Inside a float's hull, a soft ring-shaped oil bag hangs below the electronics deck, round a motor. It needs a rigid tray. Datum: the deck's underside and the hull's axis, y toward the back.

- Bag: 28.5 to 100.5 mm radius at its seam, 17.5 mm down, and 15.5 deep below that. It holds 640 mL of oil, about 0.55 kg; jolts reach 2 g.
- Four M6 bag ports point down at (-48, -64), (14, -66), (-21, -77) and (0, -80), with nuts below.
- A 40 mm motor on soft mounts passes up the middle.
- A plate lies 35 mm down and may support the tray. It is open inside 50 mm radius and round the ports' nuts.
- Six posts at 111 mm radius, at 9, 63, 117, 171, 225 and 315 degrees, have 8 mm spigots, 2 mm high, that meet the deck.
- Twelve leads in 7 mm grommets rise at the same radius, at 36, 90, 111, 144, 198, 234, 241, 248, 286, 294, 302 and 342 degrees. They are laid in sideways.
- 80 a year.

A ring trough with a flange is a natural vacuum forming, and polypropylene stands up to oil. The sheet is 2 mm, so the flange is as thick as the spigots are high and the posts clamp metal to metal through it.

The trough is 35 mm deep, so its floor rests on the plate and the oil's weight doesn't hang from the flange. At the floor it runs from 27 to 102 mm radius outside, and its walls lean 3 degrees to leave the tool. At the bag's seam the model's 2 mm walls leave about 0.4 mm of play on both sides. The real walls are thinner: the trough has about 1.7 times the area of the sheet it is drawn from, so it comes out about 1.2 mm thick on average. A female tool keeps the outside as drawn, so the floor still meets the plate, and the play grows to about 1.2 mm. The ports hold the bag in place, so this does no harm. The lower corners are rounded to 7 mm outside.

The flange reaches from a 46 mm hole, 3 mm clear of the motor all round, to 118 mm radius. Six 8.2 mm holes fit the spigots and four 6.6 mm holes the ports. The leads get 8 mm notches open to the rim, so no plug has to pass through a hole.

The model, in build123d:

```python
"""Reservoir tray."""

import math
from build123d import *

CLEAR = {2: 2.4, 3: 3.4, 4: 4.5, 5: 5.5, 6: 6.6}
PLATE_R = 118
POST_R = 111
POST_AZ = [9, 63, 117, 171, 225, 315]
SPIGOT_HOLE = 8.2
PACK_AZ = [342, 36, 90, 144, 198]
SHELF_R = 132
MOTOR_HOLE = 46
LEAD_NOTCH = 8
LEAD_AZ = {"reed": 111, "primer": 234, "bubble": 241, "lamp": 248, "return switch": 286, "pump switch": 294, "valve": 302}
TRAY, TRAY_LIPS = (27, 102, 35, 7, 1, 2), (MOTOR_HOLE / 2, PLATE_R)
FORM_DRAFT = 3
SPOUT_D = 6
RETURN_AT, SPILL_AT, FILL_AT = (14, -66), (-21, -77), (0, -80)
PRIMER_AT = (-40, -64)
PRIMER_PORTS = 8
FEED_AT = (PRIMER_AT[0] - PRIMER_PORTS, PRIMER_AT[1])
BAG_PORTS = [FEED_AT, RETURN_AT, SPILL_AT, FILL_AT]


def polar(r, azimuth):
    return r * math.cos(math.radians(azimuth)), r * math.sin(math.radians(azimuth))


def band(inner, outer, z0, z1):
    """Half the section of a ring or groove."""
    with BuildSketch(Plane.XZ) as sketch:
        Polygon((inner / 2, z0), (outer / 2, z0), (outer / 2, z1), (inner / 2, z1), align=None)
    return sketch.sketch


POSTS = [polar(POST_R, azimuth) for azimuth in POST_AZ]
LEAD_WAYS = [Rot(Z=azimuth) * Pos(POST_R, 0) for azimuth in (*PACK_AZ, *LEAD_AZ.values())]


def lead_notches(d, neck):
    """A round seat for each lead, with a neck out to the rim."""
    with BuildSketch() as notches:
        with Locations(*LEAD_WAYS):
            Circle(d / 2)
            Rectangle(SHELF_R - POST_R + 1, neck, align=(Align.MIN, Align.CENTER))
    return notches.sketch


def trough_section(sizes, inset, way):
    """Half the section of all that lies under a formed ring trough's outside, or inset from it."""
    inner, outer, depth, corner, root, wall = sizes
    slope, slant = math.tan(math.radians(FORM_DRAFT)), inset / math.cos(math.radians(FORM_DRAFT))
    top, foot = depth - inset, wall - inset
    sides = [(r + side * ((depth - z) * slope - slant), z) for r, side, z in ((outer, 1, foot), (outer, 1, top), (inner, -1, top), (inner, -1, foot))]
    with BuildSketch(Plane.XZ) as sketch:
        Polygon((0, -10), (2 * outer, -10), (2 * outer, foot), *sides, (0, foot), align=None)
        for point, radius in zip(sides, (root + inset, corner - inset, corner - inset, root + inset)):
            fillet(vertices().sort_by_distance(point)[0], radius)
    return sketch.sketch if way > 0 else sketch.sketch.mirror(Plane.XY)


def make_trough(sizes, lips, way):
    with BuildPart() as trough:
        revolve(trough_section(sizes, 0, way))
        revolve(trough_section(sizes, sizes[5], way), mode=Mode.SUBTRACT)
        revolve(band(2 * lips[0], 2 * lips[1], -2 * sizes[2], 2 * sizes[2]), mode=Mode.INTERSECT)
    return trough.part


blank = make_trough(TRAY, TRAY_LIPS, -1)
with BuildPart() as tray:
    add(blank)
    extrude(lead_notches(LEAD_NOTCH, LEAD_NOTCH), -TRAY[5], mode=Mode.SUBTRACT)
    for d, places in ((SPIGOT_HOLE, POSTS), (CLEAR[SPOUT_D], BAG_PORTS)):
        with Locations(*places):
            Hole(d / 2)

result = tray.part
```
